This is the frictionless mechanism of a 120 g analytical balance: it guides the pan straight up and down and passes at most a tenth of the load to a coil 111.5 mm behind the pan axis. Heights count from its seat on the base, where M4 screws at 75 and 82.5 mm behind the axis and 3 mm dowels at 71 and 86.5 mm, 3 mm either side, hold it; on the axis, a 4 mm stem enters at height 44 and an M3 hook from below. A beam with cheeks 13 mm apart is fixed by M3 bolts at 34 and 60 mm, height 33, and a 3 mm stop pin sits at 78.5 mm. Loads may stand 40 mm off the axis, with 110 g of dead weight, and errors from that must be adjustable; the shop, which makes 3,000 a year, mills but cannot spark-erode.

Joints between separate hinges would creep and need aligning, so all limbs stay one piece of 7075-T6, 12 mm thick, with 0.5 mm washers to the cheeks. Seven notches thinned to 0.1 mm are the hinges: four in two parallel guides, two in a link, one as fulcrum. Link and coil lie 9 and 90 mm from the fulcrum, the tenth asked for.

The guides are 55 mm long between hinges and 38 mm apart. A full load at the front rim, with the dead weight, puts 2 N in each, under 2 MPa at the hinge.

Milled slots are at least 3.5 mm wide, for a 3 mm cutter. The block is drilled while solid; the slots come last, with every limb stuck to a plate.

The upper guide's root stands on a 3.3 mm neck with a 2 mm spring arm, split by a 0.6 mm saw cut. Two M3 screws pull the halves down: together they correct fore and aft, one against the other sideways. That guide's rear notch is cut 0.01 mm low, so that pulling has an error to correct. The saw cut is 7.5 mm deep, for a 32 mm saw, whose axis passes 8.5 mm above the block: an arbor with a flange of up to 16 mm clears it. The axis of a 20 mm saw would pass only 2.5 mm above, and the flange of a usual arbor would strike the block.

CAD program (CadQuery, mm):

```python
"""Cell block. The pan's axis is z, and y runs to the rear. The seat on the base lies at z = 16, so z reads 16 mm more than the brief's heights."""

import math

import cadquery as cq

DOWEL_D = 3
PAD_Z = 16
BLOCK_T, BLOCK_Y, BLOCK_Z, GUIDE_T, GUIDE_Y = 12, (-8, 89), (18, 60), 4, (10, 65)
FLEXURE_T, GAP = 0.1, 3.5  # slots take a 3 mm cutter instead of a spark wire
LINK_Y = 12.5
LINK_FOOT_Z = 32
FULCRUM_Y = 21.5
FULCRUM_Z = 42.5
FULCRUM_R = 2.5
LEVER_Z = 49
LEVER_BOLT_Y = (34, 60)
STOP_Y = 78.5
BLOCK_SCREW_Y = (75, 82.5)
BLOCK_DOWELS = [(3, 71), (-3, 86.5)]
ARM_T, NECK_T, CORNER_BIAS, CORNER_SCREWS = 2, 3, 0.01, [(-3, 85.5), (3, 85.5)]  # NECK_T runs along y; aslant between the slots' round ends the neck is 3.3 mm
SPLIT_W, SPLIT_SAW_D, SPLIT_Y, SPLIT_Z = 0.6, 32, 79.5, 68.5  # the saw's axis runs high enough for its arbor's flange to clear the block
FITTED_D = 3.1
UP = (0, 0, 1)
DOWN = (0, 0, -1)
SIDES = (-1, 1)
PITCH = {3: 0.5, 4: 0.7, 8: 1.25}


def hole(at, along, d, depth, **more):
    return dict(at=tuple(at), along=tuple(along), d=d, depth=depth, **more)


def tapped(at, along, size, length):
    return hole(at, along, {3: 2.5, 4: 3.3, 8: 6.8}[size], length + 4 * PITCH[size], tap=size, tap_depth=length)


def reamed(at, along, d, depth):
    return hole(at, along, round(d - 0.2, 1), depth, ream=d)


def drilled(holes):
    """What drill, reamer and tap take away."""
    cuts = []
    for h in holes:
        r, wide = h["d"] / 2, h.get("tap", h.get("ream", h["d"])) / 2
        length = h.get("tap_depth", h["depth"])
        tip = [(length, r), (h["depth"], r)] if "tap" in h else []
        profile = [(0, 0), (0, wide), (length, wide), *tip, (h["depth"] + 0.6 * r, 0)]
        plane = cq.Plane(origin=h["at"], xDir=h["along"], normal=(0, 1, 0))
        cuts.append(cq.Workplane(plane).polyline(profile).close().revolve(360, (0, 0, 0), (1, 0, 0)))
    return cuts


SPIGOT_L = 8


def slot(start, end, width, thickness):
    """A slot across the block, between the centres of its round ends."""
    (y0, z0), (y1, z1) = start, end
    return (
        cq.Workplane("YZ")
        .pushPoints([((y0 + y1) / 2, (z0 + z1) / 2)])
        .slot2D(math.dist(start, end) + width, width, math.degrees(math.atan2(z1 - z0, y1 - y0)))
        .extrude(thickness / 2, both=True)
    )


def bores(points, r):
    """Round holes across the block."""
    return cq.Workplane("YZ").pushPoints(points).circle(r).extrude(BLOCK_T / 2, both=True)


def cell_section():
    """Hanger, two guides, link, lever and fixed end in one piece, parted by slots and joined by seven notch hinges.

    The upper guide's root stands on a neck with a split spring arm. Its notch is cut a little low, and two screws pull the arm's halves down until
    the guides are parallel: both together trim the corner error fore and aft, one against the other sideways.
    """
    (front, rear), (low, high), r = BLOCK_Y, BLOCK_Z, GUIDE_T / 2
    lower, upper = low + GUIDE_T + GAP / 2, high - GUIDE_T - GAP / 2
    before, behind, tail = LINK_Y - r - GAP / 2, LINK_Y + r + GAP / 2, GUIDE_Y[1] + 1.5
    under_arm = high - ARM_T - GAP / 2
    slots = [((before, lower), (tail, lower), GAP), ((before, upper), (tail, upper), GAP),
             ((before, LINK_FOOT_Z - 1), (before, upper), GAP), ((behind, lower), (behind, FULCRUM_Z + 0.5), GAP),
             ((tail, FULCRUM_Z), (tail, upper), GAP), ((tail + GAP + NECK_T, under_arm), (rear + GAP, under_arm), GAP),
             ((FULCRUM_Y + FULCRUM_R + FLEXURE_T / 2, FULCRUM_Z), (tail - 0.75, FULCRUM_Z), 2 * FULCRUM_R),
             ((behind + 0.75, FULCRUM_Z), (FULCRUM_Y - FULCRUM_R - FLEXURE_T / 2, FULCRUM_Z), 2 * FULCRUM_R)]
    notch = r + FLEXURE_T / 2
    section = (
        cq.Workplane("YZ")
        .polyline([(front, low), (tail + 2, low), (tail + 2, PAD_Z), (rear, PAD_Z), (rear, high), (front, high)])
        .close()
        .extrude(BLOCK_T / 2, both=True)
        .edges(cq.selectors.NearestToPointSelector((0, tail + 2, low)))
        .fillet(1.6)
    )
    for start, end, width in slots:
        section = section.cut(slot(start, end, width, BLOCK_T))
    hinges = [(GUIDE_Y[0], low + r), (GUIDE_Y[1], low + r), (GUIDE_Y[0], high - r), (GUIDE_Y[1], high - r - CORNER_BIAS)]
    section = section.cut(bores([(y, z + s * notch) for y, z in hinges for s in SIDES], r))
    return section.cut(bores([(LINK_Y + s * notch, z) for z in (LINK_FOOT_Z, FULCRUM_Z) for s in SIDES], r))


BLOCK_HOLES = [
    reamed((0, 0, BLOCK_Z[1]), DOWN, 4, SPIGOT_L + 2), tapped((0, 0, PAD_Z), UP, 3, 9),
    *[tapped((0, y, PAD_Z), UP, 4, 10) for y in BLOCK_SCREW_Y], *[reamed((x, y, PAD_Z), UP, DOWEL_D + 0.02, 6) for x, y in BLOCK_DOWELS],
    *[hole((x, y, BLOCK_Z[1]), DOWN, 3.2, ARM_T + GAP - 1) for x, y in CORNER_SCREWS],
    *[tapped((x, y, BLOCK_Z[1] - ARM_T - GAP + 1), DOWN, 3, 7) for x, y in CORNER_SCREWS],
]

block = (
    cell_section()
    .cut(bores([(y, LEVER_Z) for y in LEVER_BOLT_Y], FITTED_D / 2))
    .cut(bores([(STOP_Y, LEVER_Z)], 1.5))
    .cut(slot((SPLIT_Y, SPLIT_Z), (2 * BLOCK_Y[1] - SPLIT_Y, SPLIT_Z), SPLIT_SAW_D, SPLIT_W))
)
for cutter in drilled(BLOCK_HOLES):
    block = block.cut(cutter)

result = block
```
